- Joins two folding blades to a motor.
- Datum: the motor's flat top on the rotor's axis; X runs through both blade pivots.
- Motor: four M4 threads at X ±8, Y ±12 mm; a centring head 18.96 mm across stands 2 mm proud.
- Blade pivots: M6 bolts at X ±28 mm. Each blade has a round eye 28 mm across and a shank 24 mm wide, and turns on a steel bush 12.2 mm long.
- A flat plate, 4 mm thick, closes the blades in from above and shares their pull. The M4 screws pass through it.
- The blades must fold at least 90° each way and then be stopped.
- Loads at 4,070 rpm: about 1.85 kN of pull and 70 N of lift from each blade; torque 5.4 N m.
- Wet with spray; 1,800 a year.

The two pulls of 1.85 kN cancel if the metal runs straight from pivot to pivot. So the hub is one milled piece of 6061-T6: a 4 mm base under both blades, with a block on it that carries the upper plate. Base and plate take half each. At the pivot hole the base keeps about 22 x 4 mm, which gives about 10 MPa.

The block rises 12.2 mm above the base, the same as the bushes. The pivot bolts can then be drawn up solid, and base and plate resist the blades' lift together, as one deep beam.

In plan the block is 26 x 34 mm. Its ends clear the blade eyes by 1 mm, and its corners meet the shanks at about 100°, which makes the stop. Below, a recess 19 mm wide and 3 mm deep centres the hub on the motor. Four 4.5 mm holes take the M4 screws; each carries about 94 N of the torque.

The part in CadQuery (millimetres):

```python
"""Propeller hub."""

import math

import cadquery as cq

CLEAR = {3: 3.4, 4: 4.5, 5: 5.5, 6: 6.6, 8: 9}
SHAFT_HEAD_D = 19
SHAFT_HEAD_H = 2
PIVOT_R = 28
YOKE_END_R = 14
YOKE_W = 34
YOKE_T = 4
BLOCK_L = 26
BLOCK_H = 12.2
HUB_SCREWS = [(x, y) for x in (8, -8) for y in (12, -12)]
PIVOT_HOLE = 6.1


def yoke_outline():
    x, y = BLOCK_L / 2, YOKE_W / 2
    # tangent from the block corner to the round yoke end
    dx, dy = x - PIVOT_R, y
    a = math.atan2(dy, dx) - math.acos(YOKE_END_R / math.hypot(dx, dy))
    tx = PIVOT_R + YOKE_END_R * math.cos(a)
    ty = YOKE_END_R * math.sin(a)
    tip = PIVOT_R + YOKE_END_R
    return (
        cq.Workplane("XY")
        .moveTo(x, y)
        .lineTo(tx, ty)
        .threePointArc((tip, 0), (tx, -ty))
        .lineTo(x, -y)
        .lineTo(-x, -y)
        .lineTo(-tx, -ty)
        .threePointArc((-tip, 0), (-tx, ty))
        .lineTo(-x, y)
        .close()
    )


block = cq.Workplane("XY").box(
    BLOCK_L, YOKE_W, YOKE_T + BLOCK_H, centered=(True, True, False)
)
head = cq.Workplane("XY").circle(SHAFT_HEAD_D / 2).extrude(SHAFT_HEAD_H + 1)

hub = yoke_outline().extrude(YOKE_T).union(block).cut(head)
for places, d in ((HUB_SCREWS, CLEAR[4]), ([(PIVOT_R, 0), (-PIVOT_R, 0)], PIVOT_HOLE)):
    hub = hub.faces(">Z").workplane(origin=(0, 0, 0)).pushPoints(places).hole(d)

result = hub
```
